Cooling air for a drone's nose motor enters through six round holes in the belly. They need a guard that passes air but stops a 1 mm wire.

- Holes: 14 mm across, at x ±9.5 and y 54, 71 and 88 (x from the centreline, y aft of the nose tip, z up).
- The guard goes inside the shell, which is 1 mm thick, with 0.14 mm left between them. The shell's two halves meet at x 0.
- Shell outside at y 33 / 60 / 110: half width 24 / 35 / 48; belly at z 135 / 123 / 109; widest at z 159 / 160 / 162. The lower half is a superellipse of exponent 2 / 2.2 / 2.6, with smooth curves between. Each shell half has draft for its forming: from the seam the belly rises by a further 3% of the distance from x 0, which fades out toward the widest line. At x ±18.5 that is about 0.5 mm.
- Room: a bulkhead ends at y 43, and a frame starts at y 112. The motor is 42 mm across, on an axis at z 159.
- 150 a year, outdoors in rain.

The belly curves both ways under the six holes, so a flat mesh would not lie against it. At 150 a year a moulding tool is hard to justify. Sintered PA12 takes the shell's inner shape directly.

One plate, 1.2 mm thick, covers all six holes. It runs from y 45 to 97 and 18.5 mm to each side, which leaves 2 mm of bonding rim beyond the outermost holes and 2 mm to the bulkhead. Being one piece, it also bridges the seam between the two shell halves.

Behind each hole are eight slots, 0.9 mm wide at 1.8 mm pitch, so a 1 mm wire can't pass. Bars and slots are equally wide, and about half of each hole stays open to the air. The slots run fore and aft and are 14 mm long, the full width of the hole. Rows 17 mm apart leave 3 mm cross strips that tie the bars together.

The model, in build123d:

```python
"""Inlet grille."""

import math
from build123d import *

SHELL = 1.0
LEAN = 0.03  # draft of the formed shells at their seam
SHELL_BOND = 0.14
NOSE_Z = 159
BODY_ROWS = [(33, 24, 135, 183, NOSE_Z, 2, 2), (60, 35, 123, 200, 160, 2.2, 2.1), (110, 48, 109, 220, 162, 2.6, 2.2), (175, 61, 101, 235, 167, 3, 2.3),
             (260, 71, 99, 243, 178, 3.6, 2.4), (335, 74, 99, 244, 190, 3.9, 2.5), (404, 74, 99, 242, 192, 3.9, 2.5), (475, 72, 99, 236, 189, 3.9, 2.5),
             (595, 61, 100, 221, 172, 3.3, 2.5), (725, 47, 103, 204, 158, 2.8, 2.4), (850, 35, 109, 184, 148, 2.5, 2.3), (920, 29, 114, 172, 144, 2.3, 2.2),
             (960, 26, 117, 183, 146, 2.2, 2), (1030, 21, 122, 183, 149, 2.2, 2), (1085, 15, 128, 168, 147, 2.1, 2), (1110, 10, 133, 158, 145, 2, 2), (1120, 5, 138, 149, 143, 2, 2)]
INLETS = (54, 71, 88)
VENT_X = 9.5
VENT_D = 14
GRILLE_T, GRILLE_SLOT = 1.2, 0.9
SIDES = (1, -1)  # port, starboard


def row_at(rows, x):
    """The row at x, on curves through the given rows that never overshoot them."""
    k = max(min(sum(r[0] <= x for r in rows), len(rows) - 1), 1) - 1
    rates = [[(v - u) / (b[0] - a[0]) for u, v in zip(a, b)] for a, b in zip(rows, rows[1:])]
    slopes = [rates[0], *([2 * p * q / (p + q) if p * q > 0 else 0 for p, q in zip(a, b)] for a, b in zip(rates, rates[1:])), rates[-1]]
    h = rows[k + 1][0] - rows[k][0]
    t = (x - rows[k][0]) / h
    return [(1 + 2 * t) * (1 - t) ** 2 * a + t * (1 - t) ** 2 * h * p + t * t * (3 - 2 * t) * b + t * t * (t - 1) * h * q
            for a, b, p, q in zip(rows[k], rows[k + 1], slopes[k], slopes[k + 1])]


def stretch(rows, x, column):
    """How much wider than its thickness a wall is in a section, where that column of the rows slopes."""
    return math.hypot(1, row_at(rows, x + 0.5)[column] - row_at(rows, x - 0.5)[column])


def curve(points, tangents=None):
    return Edge.make_spline([Vector(p) for p in points], tangents, parameters=list(range(len(points))), scale=False)


def steps(start, end, count):
    return [start + (end - start) * k / count for k in range(count + 1)]


def lofted(section, rows, span=None):
    """A solid through section(x) over the span: one loft from each row to the next, so that its surface doesn't ripple."""
    start, end = span or (rows[0][0], rows[-1][0])
    knots = [start, *(r[0] for r in rows if start + 1.5 < r[0] < end - 1.5), end]
    runs = [Solid.make_loft([section(x) for x in steps(a, b, 3)]) for a, b in zip(knots, knots[1:])]
    sides = [Face(face.outer_wire()) if face.is_planar else face for run in runs for face in run.faces()[:-2]]
    return Solid(Shell([*sides, runs[0].faces()[-2], runs[-1].faces()[-1]])).fix()


def hoop(rows, y, wall=0.0, count=10, draft=0.0):
    """Points (x, z) on the port half of a rounded section, from belly to back, wall inside the surface."""
    _, half, belly, back, mid, below, above = row_at(rows, y)
    half, belly, back = half - wall * stretch(rows, y, 1), belly + wall * stretch(rows, y, 2), back - wall * stretch(rows, y, 3)
    points = []
    for turn in steps(-math.pi / 2, math.pi / 2, 2 * count):
        n, high = (above, back - mid) if turn > 0 else (below, mid - belly)
        c, s = abs(math.cos(turn)), math.sin(turn)
        r = (c ** n + abs(s) ** n) ** (-1 / n)
        points.append(((half - draft * high * r * abs(s)) * r * c, mid + (high - LEAN * half * r * c) * r * s))
    return points


def hoop_wire(rows, y, wall=0.0, draft=0.0):
    port = hoop(rows, y, wall, draft=draft)
    return Wire([curve([(x, y, z) for x, z in port]), curve([(-x, y, z) for x, z in port[::-1]])])


def hoop_body(rows, span=None, wall=0.0, draft=0.0):
    return lofted(lambda y: hoop_wire(rows, y, wall, draft), rows, span)


def body_room(start, end):
    """What may lie inside the fuselage over a stretch of its length."""
    return hoop_body(BODY_ROWS, (start, end), SHELL + SHELL_BOND)


def block(x0, x1, y0, y1, z0, z1, mode=Mode.ADD):
    """A box between its faces, in the part at hand."""
    with Locations(((x0 + x1) / 2, (y0 + y1) / 2, (z0 + z1) / 2)):
        Box(abs(x1 - x0), abs(y1 - y0), abs(z1 - z0), mode=mode)


rows = INLETS

span, half, inside = (rows[0] - VENT_D / 2 - 2, rows[-1] + VENT_D / 2 + 2), VENT_X + VENT_D / 2 + 2, SHELL + SHELL_BOND
with BuildPart() as plate:
    add(body_room(*span))
    block(-half, half, 0, 1200, 0, row_at(BODY_ROWS, rows[0])[4] - 10, Mode.INTERSECT)
    add(hoop_body(BODY_ROWS, (span[0] - 1, span[1] + 1), inside + GRILLE_T), mode=Mode.SUBTRACT)
    with BuildSketch(Plane.XY.offset(90)):
        with Locations(*[(k * VENT_X, y) for k in SIDES for y in rows]):
            with GridLocations(2 * GRILLE_SLOT, 1, 8, 1):
                Rectangle(GRILLE_SLOT, VENT_D)
    extrude(amount=60, mode=Mode.SUBTRACT)

result = plate.part
```
